In the van, a drone's folded propeller blades must not swing or knock. Please design the piece that holds one pair to its arm.

The arm is a round tube of 30 mm diameter; take its axis as datum. Both blades lie along the tube, side by side above it. Within the stretch where the piece will sit, 212 to 330 mm from the motor, they fill at most 38 mm to either side of the axis, and heights from 62 to 71 mm. They narrow toward their tips, which point away from the motor and end 351 mm from it. On the two front arms the bare tube ends 355 mm from the motor, at a hinge barrel of 36 mm diameter with a 38 mm rubber ring on it.

The crew takes it off by hand before each flight and puts it back afterwards, often with gloves. It must not scratch the blades or the tube. The only load is the blades' own shaking on the road. Six per aircraft make 1,200 a year.

The piece needs to grip a tube, surround two blades and scratch neither. Soft foam does all three, and one flat outline can be die-cut from 12 mm sheet.

The tube's hole is 29.4 mm, 0.6 mm under the tube, so the foam grips by its own squeeze. On one side the hole is open through a mouth about 17 mm wide. The jaws spread over the tube there, so the holder needs no latch.

Once on the tube, it slides toward the motor and over the blade tips. On the front arms only 4 mm of bare tube is left past the tips, so there the foam goes on partly over the barrel and must stretch to 38 mm. The blades enter a closed window, cut about 1 mm under their size at the holder's own place: from 75 × 7 mm, centred 67 mm above the axis, at 212 mm from the motor, to 47 × 3 mm, centred 64.5 mm above it, at 330 mm. So the foam presses on the pair from both sides, from above and from below. The foam round the window is at least 6.5 mm wide at the sides and 13.5 mm on top.

One window for all six arms would have to be 76 mm wide. At 330 mm from the motor the blades reach only 24 mm from the axis, and could swing 14 mm to each side in it. So each holder fits its own arm, and the arm's name is printed on its face. The middle right and rear right holders share a size, so one die for the outline and five for the windows cut all six. The window's corners are rounded 1 mm, which fits even the 3 mm height. The model below builds the rear left holder, and its table gives the windows of all six.

The outline is 88 mm wide and runs to 46 mm below the axis, with outer corners rounded 8 mm.

The part in OpenSCAD (millimetres):

```openscad
// Blade holder, drawn flat: x = y = 0 is the tube's axis, y is the height above it (HOLDER_WINDOW_Z too), and z runs along the tube.

$fn = 96;

HOLDER_T = 12;
HOLDER_W = 88;
HOLDER_TOP = 84;
HOLDER_BOTTOM = -46;
HOLDER_GRIP = 29.4;
HOLDER_THROAT = 16;
// Each arm's window, about 1 under the blades' size at the holder's place: [width, height], height of its middle
HOLDER_WINDOWS = [
    ["front left", [62, 5], 66],  // 266 from the motor
    ["front right", [57, 4], 65.5],  // 288
    ["middle left", [75, 7], 67],  // 212
    ["middle right", [50, 3], 65],  // 318
    ["rear left", [47, 3], 64.5],  // 330
    ["rear right", [50, 3], 65],  // 318
];
HOLDER_ARM = "rear left";  // the holder built here; this name is printed on its face
arm = [for (w = HOLDER_WINDOWS) if (w[0] == HOLDER_ARM) w][0];
HOLDER_WINDOW = arm[1];
HOLDER_WINDOW_Z = arm[2];

half = HOLDER_W / 2;
throat = HOLDER_THROAT / 2;
outline = [
    [half, HOLDER_TOP], [-half, HOLDER_TOP], [-half, 22],
    [-12, throat + 3], [-12, -throat - 3],
    [-28, -19], [-28, -36], [-14, HOLDER_BOTTOM], [30, HOLDER_BOTTOM], [half, -24]
];

module rounded_rectangle(size, r) {
    offset(r = r)
        square([size[0] - 2 * r, size[1] - 2 * r], center = true);
}

module flat() {
    difference() {
        // Rounds the outer corners; the throat's inner corners stay sharp
        offset(r = 8) offset(delta = -8)
            polygon(outline);
        circle(d = HOLDER_GRIP);
        translate([0, HOLDER_WINDOW_Z])
            rounded_rectangle(HOLDER_WINDOW, 1);
    }
}

linear_extrude(height = HOLDER_T)
    flat();
```
